A contact stands at each end of a battery pocket in a floor robot; one design serves both ends. Datum: the cell's axis, up positive.

- Pocket: 15.4 mm wide, open below, where a hatch closes it at −7.6 mm. Its roof runs from +7.6 to +9.0 mm, with an opening 4.4 × 1.6 mm for a connection.
- Ribs back the contact. In front, guards 1.5 mm deep leave it a slot, 0.35 mm at the roof and wider below, and a 9.4 mm gap on the axis.
- Plus end: touch a pole 5.6 mm across and 1.4 mm high, but not the flat end of a reversed cell, which rests on the guards.
- Minus end: centre a coil spring of 6.8 mm inside diameter, soldered on.
- The cell presses with up to 5.5 N.
- A wire 1.3 mm across is soldered on above the roof; 1.1 A at most.
- It must stay in place with the hatch open.
- 400,000 a year.

The coil gives the force and the ribs take it, so the contact needs no spring temper. Mild steel strip, 0.3 mm thick, is stamped and then nickel-plated, so it solders well and doesn't rust.

The plate is 14.6 mm wide and slides up into the pocket from below. A dimple in its middle does both jobs. It stands 0.7 mm out, 5 mm across at its top and 6.4 mm at its foot. At the plus end it meets the pole. The guards stand 0.8 mm further out, so a reversed cell's flat end stops short of it. At the minus end it fits inside the coil and centres it.

A 3 mm tag passes up through the roof. After fitting it is folded over at a right angle, with a 0.6 mm inside radius, and lies 0.6 mm above the roof. The fold keeps the contact from dropping out and presents the tag flat for the wire, with a 1.5 mm hole for the solder.

CAD program (FreeCAD, mm):

```python
"""Cell contact. Heights count from the ground under the robot, so the cell's axis lies at z = 16. Once it is in its slots, its tag is folded over the pocket's end wall, which keeps it from dropping out."""

import math
import FreeCAD as App
import Part
from FreeCAD import Vector

WALL = 1.4  # the base's floor and the pocket's roof
BASE_Z = 7
FLOOR_Z = BASE_Z + WALL
CELL_Z = BASE_Z + 9
CONTACT_T, CONTACT_R, CONTACT_W, CONTACT_Z = 0.3, 0.6, 14.6, FLOOR_Z + 0.5
DIMPLE_D, DIMPLE_H = 5, 0.7  # it meets the cell's pole at one end, and centres the spring at the other
POCKET_Z = CELL_Z + 7.6
TAG_W, TAG_Z, TAG_HOLE, TAG_FOLD_Z = 3, POCKET_Z + 6.4, 1.5, POCKET_Z + WALL
FRONT = Vector(0, -1, 0)


def contact_plate():
    """The plate with its solder tag."""
    w, t = CONTACT_W / 2, TAG_W / 2
    outline = [(-w, CONTACT_Z), (w, CONTACT_Z), (w, POCKET_Z), (t, POCKET_Z),
               (t, TAG_Z), (-t, TAG_Z), (-t, POCKET_Z), (-w, POCKET_Z)]
    points = [Vector(x, 0, z) for x, z in outline]
    plate = Part.Face(Part.makePolygon(points + points[:1])).extrude(FRONT * CONTACT_T)
    corners = [e for e in plate.Edges if abs(e.Length - CONTACT_T) < 1e-6]
    plate = plate.makeFillet(0.4, corners)
    return plate.cut(Part.makeCylinder(TAG_HOLE / 2, CONTACT_T, Vector(0, 0, TAG_Z - 2), FRONT))


def make_contact_blank():
    """The contact as it goes in. The plate's back lies on y = 0, and the dimple stands out toward -y."""
    outer, inner = [
        Part.makeCone(DIMPLE_D / 2 + DIMPLE_H, DIMPLE_D / 2, DIMPLE_H, Vector(0, -back, CELL_Z), FRONT)
        for back in (CONTACT_T, 0)
    ]
    return contact_plate().fuse(outer).cut(inner)


blank = make_contact_blank()
hinge, hinge_dir = Vector(0, CONTACT_R, TAG_FOLD_Z), Vector(-1, 0, 0)
fold = math.pi / 2 * (CONTACT_R + CONTACT_T / 2)
above = Part.makeBox(CONTACT_W, 2, 10, Vector(-CONTACT_W / 2, -1, TAG_FOLD_Z))
tip = blank.common(above.translated(Vector(0, 0, fold)))

section = Part.Face(Part.makePolygon([
    Vector(-TAG_W / 2, -CONTACT_T, TAG_FOLD_Z),
    Vector(TAG_W / 2, -CONTACT_T, TAG_FOLD_Z),
    Vector(TAG_W / 2, 0, TAG_FOLD_Z),
    Vector(-TAG_W / 2, 0, TAG_FOLD_Z),
    Vector(-TAG_W / 2, -CONTACT_T, TAG_FOLD_Z),
]))
bend = section.revolve(hinge, hinge_dir, 90)
tip = tip.translated(Vector(0, 0, -fold)).rotated(hinge, hinge_dir, 90)

result = blank.cut(above).fuse(bend).fuse(tip).removeSplitter()
Part.show(result)
```
